As a stacker's drive tyre wears down by 10 mm, its castor has to follow, or the truck leans. We do that with a stack of shims between the castor and the chassis plate above it. A mechanic takes them out one at a time over the tyre's life.

The castor's top plate measures 110 × 134 mm, with 10 mm corner radii. Four M10 screws pass through it and the stack, at ±40 mm along the 110 mm side and ±52.5 mm along the other, from the plate's centre. The new stack is 10 mm high and consists of five equal shims. It carries up to 6.6 kN and must not settle, since the screws rely on it. The floor below can be damp after cleaning. At five per truck, we need 600 a year.

Ten millimetres in five equal steps makes each shim 2 mm thick, so the truck is never more than one small step out of level.

I give it the castor plate's full outline, 110 × 134 mm with 10 mm corners. The screws then clamp face to face everywhere, and nothing sticks out. Pressure is no issue: 6.6 kN over that area is about 0.5 MPa.

The finish matters more. Five painted shims would put ten layers of paint under the screws, which creep and lose preload. Bare mild steel would rust near a wet floor. Stainless steel 304 can stay bare, so I use that, laser cut from sheet. The four holes are Ø11, which lets the M10 screws through a stack that isn't perfectly lined up.

CAD program (OpenSCAD, mm):

```openscad
// Castor shim. Taken out one by one over the drive tyre's 10 of wear, so that the truck stays level and the castor keeps its spring travel.

$fn = 96;
eps = 0.01;

SIDES = [-1, 1];

SHIM_T = 2;
CASTOR_HOLES = [for (a = SIDES, b = SIDES) [a * 40, b * 52.5]];
CASTOR_PLATE = [-55, 55, -67, 67];

module rect(u0, u1, v0, v1, r) {
    translate([u0 + r, v0 + r])
        offset(r = r)
            square([u1 - u0 - 2 * r, v1 - v0 - 2 * r]);
}

module holes(d, points, thickness) {
    for (point = points)
        translate([point[0], point[1], -eps])
            cylinder(d = d, h = thickness + 2 * eps);
}

difference() {
    linear_extrude(height = SHIM_T)
        rect(CASTOR_PLATE[0], CASTOR_PLATE[1], CASTOR_PLATE[2], CASTOR_PLATE[3], r = 10);
    holes(11, CASTOR_HOLES, SHIM_T);
}
```
